The end segment of a prosthetic little finger is split along its middle plane, and this is the half toward the thumb. Measure x outward from the middle joint's axis and z toward the palm. The segment turns on a 3 mm pin at (0, 0), in a fork 10.9 mm wide. A control rod, 5 mm wide at its eye, holds it by a 2 mm pin, 10 mm long, at (5, 5.5), whose knurled end sits in the other half. The other half carries the heads of three 1.4 mm tapping screws at (12.4, −1.6), (20.4, 1) and (33.3, 6.7), which reach 3.3 mm past the seam. A silicone pad covers the palm side of the tip, and its dovetail root, 6 mm wide across both halves, lies near (27, 7). The tip ends at x = 38. The pad takes 16 N at x = 30. The rod passes 7.4 mm from the joint's axis when the finger is half bent and 4.14 mm when it is straight, so it pulls with 65 to 116 N. No glove covers it; 800 a year.

A split segment can trap the pad and make room for the rod without slides in the tool. Glass-filled nylon is stiff enough for the pins and takes tapping screws directly.

Near the joint the half is cut back to 5.1 mm from the seam, to enter the fork. Inside, 2.7 mm is cleared for the rod's eye, which leaves an ear 2.4 mm thick. Half of 116 N on the 2.3 mm of a 2 mm pin that lies in it is about 13 MPa, which the nylon bears.

The joint hole is 3.1 mm, to run, and the rod's pin hole is 1.98 mm, to grip. Both are drilled after moulding, so they line up.

The screw pilots are 1.1 mm and 4.2 mm deep, which leaves room below the screw tips. A pocket round the first two leaves at most 2.8 mm of wall at the side, 1.5 mm under the pad, and 0.9 mm in a spot half a millimetre wide beside the ear. Over the last 21 mm the tip drops 7 mm toward the palm, a fixed bend that saves a joint. A recess 3 mm deep holds half the pad's root.

The model, in build123d:

```python
"""Short end."""

import math
from bisect import bisect
from collections import namedtuple
from functools import cache
from itertools import accumulate
from build123d import *

DRAFT = 1
PRESS = 0.02  # interference of press fits
PIN_PLAY = 0.1  # drilled holes that run on bought pins
END_SHORT = 38
ROD_TIP = (5, 5.5)
SMALL_PIN = 2
MIDDLE_PIN = 3
TONGUE = 5.1
ROD_ROOM = 2.7
TIP_LENGTH = 21  # beyond the fixed bend
PAD_KEY = 3
TINY_SEAT = 3.2
TINY_PILOT, TINY_CLEAR, TINY_HEAD, TINY_BOSS = 1.1, 1.5, 2.9, 4.6
Moulding = namedtuple("Moulding", "outer hollows windows")  # the core forms the hollows, the cavity the windows


def polar(r, angle):
    return r * math.cos(math.radians(angle)), r * math.sin(math.radians(angle))


def bearing_of(a, b):
    return math.degrees(math.atan2(b[1] - a[1], b[0] - a[0]))


def outline(corners, inset=0.0):
    """A face like a belt drawn anticlockwise round sharp corners (x, y) and rounds (x, y, radius; negative for a hollow)."""
    rounds = [(Vector(c[:2]), c[2] if len(c) > 2 else 0) for c in corners]
    normals = [bearing_of(tuple(a), tuple(b)) - math.degrees(math.acos((r - s) / (b - a).length)) for (a, r), (b, s) in zip(rounds, rounds[1:] + rounds[:1])]
    spots = []
    for (centre, r), before, after in zip(rounds, normals[-1:] + normals, normals):
        if r:
            sweep = (after - before) % math.copysign(360, r)
            spots.append([centre + Vector(polar(r - inset, before + sweep * k / 2)) for k in range(3)])
        else:
            m, n = Vector(polar(1, before)), Vector(polar(1, after))
            spots.append([centre - (m + n) * (inset / (1 + m.dot(n)))])
    edges = []
    for here, following in zip(spots, spots[1:] + spots[:1]):
        edges += [Edge.make_three_point_arc(*here)] if len(here) == 3 else []
        edges.append(Edge.make_line(here[-1], following[0]))
    return Face(Wire(edges))


def drafted(corners, start, end, draft=DRAFT, at=Plane.XY, inset=0.0):
    """A prism of that outline at start, which narrows by draft toward end (or widens, if draft is negative)."""
    lean = abs(end - start) * math.tan(math.radians(draft))
    return Solid.make_loft([at.offset(z) * outline(corners, inset + k).outer_wire() for z, k in ((start, 0), (end, lean))], ruled=True)


def peg(centre, d, start, end, draft=0.0, at=Plane.XY):
    """A round pin of diameter d at start, which narrows by draft toward end."""
    length = abs(end - start)
    place = Plane(at.from_local_coords((*centre, start)), at.x_dir, at.z_dir * (end - start))
    return Solid.make_cone(d / 2, d / 2 - length * math.tan(math.radians(draft)), length, place) if draft else Solid.make_cylinder(d / 2, length, place)


def joined(first, *others):
    return Part() + [first, *others]


def symmetric(rows):
    return [(x, a, b, -half, half, n, 0) for x, a, b, half, n in rows]


def section(x, y0, y1, z0, z1, n, mid, slope, side):
    """The outline across X at x: y0 to y1 wide at height mid, z0 to z1 high. n: 2 an ellipse, 3 full, 6 nearly square; (above, below) if they differ. Both halves lean in from mid by slope, the draft."""
    y, half, edges = (y0 + y1) / 2, (y1 - y0) / 2, []
    for high, power in zip((z1 - mid, z0 - mid), n if isinstance(n, tuple) else (n, n)):
        if abs(high) < 1e-6:
            edges.append(Edge.make_line((x, y1, mid), (x, y0, mid)))
            continue
        lean = min(slope * abs(high), 0.6 * half)
        turns = [k * math.pi / 400 for k in range(401)]
        rise = [abs(math.sin(t)) ** (2 / power) if 0 < k < 400 else 0 for k, t in enumerate(turns)]
        fine = [Vector(x, y + (half - lean * r) * math.copysign(abs(math.cos(t)) ** (2 / power), math.cos(t)), mid + high * r) for t, r in zip(turns, rise)]
        run = [0, *accumulate((b - a).length for a, b in zip(fine, fine[1:]))]
        spots = [(bisect(run, s := run[-1] * k / 12) - 1, s) for k in range(1, 12)]
        points = [fine[0], *(fine[i] + (fine[i + 1] - fine[i]) * ((s - run[i]) / (run[i + 1] - run[i])) for i, s in spots), fine[-1]]
        ways = [Vector(0, -lean, way * high).normalized() * (run[-1] / 12) for way in (1, -1)]
        edges.append(Edge.make_spline(points, ways, parameters=list(range(13)), scale=False))
    return Wire([edges[side < 0], Edge.make_line((x, y0, mid), (x, y1, mid))] if side else edges)


def rounded(s, depth, how):
    """Rows that close the end s over depth: a "dome", a barrel about "y" or "z" (which narrows at its tip, for draft), or "flat" with an edge of that radius."""
    x, y0, y1, z0, z1, n, mid = s
    y, out = (y0 + y1) / 2, []
    for f in (0.12, 0.2, 0.3, 0.4, 0.5, 0.6, 0.7, 0.8, 0.87, 0.93, 0.97, 0.99, 1):
        fy, fz = {"dome": (f, f), "y": (1, f), "z": (f, 1 - (1 - f) ** 4 * 1.3), "flat": (1, 1)}[how]
        edge = abs(depth) * (1 - f) * (how == "flat")
        out.append((x + depth * (1 - math.sqrt(1 - f * f)), y + (y0 - y) * fy + edge, y + (y1 - y) * fy - edge, mid + (z0 - mid) * fz + edge, mid + (z1 - mid) * fz - edge, n, mid))
    return out


def even(rows):
    """Rows at even steps, on curves that pass through the given ones and never overshoot them: a loft through uneven sections bulges."""
    flat = [(*r[:5], *(r[5] if isinstance(r[5], tuple) else (r[5], r[5])), r[6]) for r in rows]
    steps = [math.hypot(b[0] - a[0], max(abs(v - u) for u, v in zip(a[1:5], b[1:5]))) for a, b in zip(flat, flat[1:])]
    rates = [[(v - u) / h for u, v in zip(a, b)] for a, b, h in zip(flat, flat[1:], steps)]
    slopes = [rates[0], *([2 * p * q / (p + q) if p * q > 0 else 0 for p, q in zip(a, b)] for a, b in zip(rates, rates[1:])), rates[-1]]
    out, count = [], 26
    for i in range(count):
        s, k = i * sum(steps) / (count - 1), 0
        while k < len(steps) - 1 and s > steps[k]:
            s, k = s - steps[k], k + 1
        t, h = s / steps[k], steps[k]
        r = [(1 + 2 * t) * (1 - t) ** 2 * a + t * (1 - t) ** 2 * h * p + t * t * (3 - 2 * t) * b + t * t * (t - 1) * h * q for a, b, p, q in zip(flat[k], flat[k + 1], slopes[k], slopes[k + 1])]
        out.append((*r[:5], (r[5], r[6]), r[7]))
    return out


def laid(rows, wall, start, end, past):
    rows = [(*r[:5], r[5] if len(r) > 5 else 2.5, r[6] if len(r) > 6 else (r[3] + r[4]) / 2) for r in rows]
    if wall:
        slope = lambda k, i: (rows[min(k + 1, len(rows) - 1)][i] - rows[max(k - 1, 0)][i]) / (rows[min(k + 1, len(rows) - 1)][0] - rows[max(k - 1, 0)][0])
        rows = [(r[0], *(r[i] + wall * math.hypot(1, slope(k, i)) * (1 if i % 2 else -1) for i in range(1, 5)), *r[5:]) for k, r in enumerate(rows)]
    for way, how in ((1, start), (-1, end)):
        first, rest = (rows[0], rows[1:]) if way > 0 else (rows[-1], rows[-2::-1])
        first = (first[0] + way * (wall if how else -past * bool(wall)), *first[1:])
        rows = ((rounded(first, way * max(how[0] - wall, 1), how[1]) if how else [first]) + rest)[::way]
    return even(rows)


def body(rows, wall=0.0, start=None, end=None, side=0, past=1.0, draft=1.5, at=Plane.XY):
    """A smooth solid along X through rows (x, y0, y1, z0, z1, n, mid); n and mid may be left off; mid = z0 (a flat bottom) is for solid bodies with square or dome ends only.
    start, end: (depth, "dome", "y", "z" or "flat") closes that end inside the first or last x, round or with an edge radius, and the next row lies further in than depth; None cuts it square and leaves it open.
    With wall: the room inside, which runs past an open end. side: 1 or -1 gives only what lies above or below mid; a room then reaches 1 past it, so that a half shell is the one less the other. at: where X, Y and Z lie."""
    rows = [(*r[:6], r[6] - side * bool(wall)) for r in laid(rows, wall, start, end, past)]
    near = [(rows[max(k - 1, 0)], rows[min(k + 1, len(rows) - 1)]) for k in range(len(rows))]
    steep = [min(math.hypot(1, max(abs(b[1] - a[1]), abs(b[2] - a[2])) / (b[0] - a[0])), 4) for a, b in near]
    return Solid.make_loft([at * section(*r, math.tan(math.radians(draft)) * s, side) for r, s in zip(rows, steep)])


def end_skin(length, side=0, wall=0.0):
    bend = length - TIP_LENGTH
    rows = [(1, -5.1, 5, 6.9, 3), (9, -5, 5.5, 7, 2.8), (bend - 4, -4.7, 7.2, 7, 2.6), (bend, -4.4, 6.4, 6.6, 2.6),
            (bend + 4, -2.6, 9.6, 6.7, 2.5), (bend + 9, 0, 11.7, 6.6, 2.4), (length, 3.2, 12.8, 6, 2.3)]
    return body(symmetric(rows), wall, end=(5.5, "dome"), side=side, at=Plane.XZ)


def end_screws(length):
    bend = length - TIP_LENGTH
    return [(12.4, -1.6), (bend + 3.4, 1), (bend + 16.3, 6.7)]


def pad_seat(length):
    """The pad's place on the fingertip, and its dovetail root, which the halves trap."""
    bend = length - TIP_LENGTH
    seat = [(bend + 2.6, 7.6, 2), (length + 3, 11), (length + 3, 17), (bend - 0.5, 17)]
    root = [(bend + 7.4, 4.7, 0.7), (bend + 12.6, 6.5, 0.7), (bend + 10, 10), (bend + 8, 9.4)]
    return seat, root


def screw_holes(spots, headed, at, seat=TINY_SEAT):
    """Holes for the screws that join two halves: (those formed from the seam, those formed from outside)."""
    if headed:
        return [peg(s, TINY_CLEAR, -1, seat + 0.5, at=at) for s in spots], [peg(s, TINY_HEAD, seat, 14, -DRAFT, at) for s in spots]
    return [peg(s, TINY_PILOT, -1, 4.2, at=at) for s in spots], []


@cache
def end_half(length, headed):
    """The half of an end segment that lies toward the thumb; the half with the screw heads is mirrored from it."""
    bend, at = length - TIP_LENGTH, Plane.XZ
    screws = end_screws(length)
    seat, root = pad_seat(length)
    cheek = drafted([(-8, -8), (3.4, -8), (5.5, 0.8), (*ROD_TIP, 4.6), (9.6, 14), (-8, 14)], TONGUE, 9, -DRAFT, at)
    ear = drafted([(0, 0, 4.6), (6, -1, 2.5), (*ROD_TIP, 3.9)], 0, TONGUE + 0.5, at=at)
    outer = joined(end_skin(length, 1), ear) - cheek
    rod_room = drafted([(-8, -8), (3, -8), (3, -3), (9.2, -3), (9.2, 14), (-8, 14)], -1, ROD_ROOM, at=at)
    pocket = drafted([(9, -0.8, 1.6), (bend, -1.2, 1.6), (bend + 2, 2.6, 1.6), (9, 2.2, 1.6)], -1, 4.2, 6, at)
    pocket = pocket.cut(*(peg(s, TINY_BOSS, -2, 6, -DRAFT, at) for s in screws[:2]))
    holes, wells = screw_holes(screws, headed, at)
    hollows = joined(rod_room, pocket, drafted(root, -1, PAD_KEY, at=at), *holes)
    nail = drafted([(bend + 8, -6), (length + 3, -6), (length + 3, 7.8), (bend + 7, -1.5, 1)], 0, 9, -DRAFT, at)
    return Moulding(outer, hollows, [drafted(seat, 0, 9, -DRAFT, at), nail, *wells])


length = END_SHORT
headed = False

form = end_half(length, headed)
with BuildPart() as half:
    add(form.outer)
    add(form.hollows, mode=Mode.SUBTRACT)
    add(form.windows, mode=Mode.SUBTRACT)
    with Locations(Plane.XZ):
        Hole((MIDDLE_PIN + PIN_PLAY) / 2)
        with Locations(ROD_TIP):
            Hole((SMALL_PIN - PRESS) / 2)
    if headed:
        mirror(about=Plane.XZ, mode=Mode.REPLACE)

result = half.part
```
